The corner between a crane's post and the beam seat on top of it must resist a moment of 9.8 kNm, shared by a pair of these braces. The post is a 101.6 mm square tube with 12 mm corner radii; the seat is a plate 220 mm wide and 10 thick that reaches 248 mm out from the post's face. Clamp washers, 24 mm across, sit under the plate 70 mm each side of its centre line. When the crane is at its lowest, the mouth of the post's sleeve is 169 mm below the plate. The shops are damp, and 2,000 braces are made each year.

Depth at the post is what carries the moment. The seat plate alone has a modulus of 3,700 mm3; two braces 5 mm thick and 122 deep raise it to about 48,000. The stress at the post is then 9.8 kNm / 48,000 = 204 N/mm2, and S355 takes that.

The 122 mm depth leaves 47 mm above the sleeve at the lowest setting. If the post is let down without its pin, the braces land on the sleeve and stop it.

The moment fades towards the plate's inner edge, so the shape tapers over its 248 mm length to a blunt 20 mm tip, which leaves metal for the weld to end on. A flat laser-cut blank with four straight sides is all it needs.

The part in build123d (millimetres):

```python
"""Gusset."""

from build123d import *

THIN = 5
BEAM_L = 3042
SPAN = 2877
POST = 101.6
HEAD_L = 381
HEAD_X = (BEAM_L - SPAN - HEAD_L) / 2
GUSSET_L = HEAD_L / 2 - HEAD_X - POST / 2
GUSSET_ROOT = 122
GUSSET_TIP = 20

with BuildPart() as gusset:
    with BuildSketch():
        Polygon((0, 0), (-GUSSET_L, 0), (-GUSSET_L, -GUSSET_TIP), (0, -GUSSET_ROOT), align=None)
    extrude(amount=THIN)

result = gusset.part
```
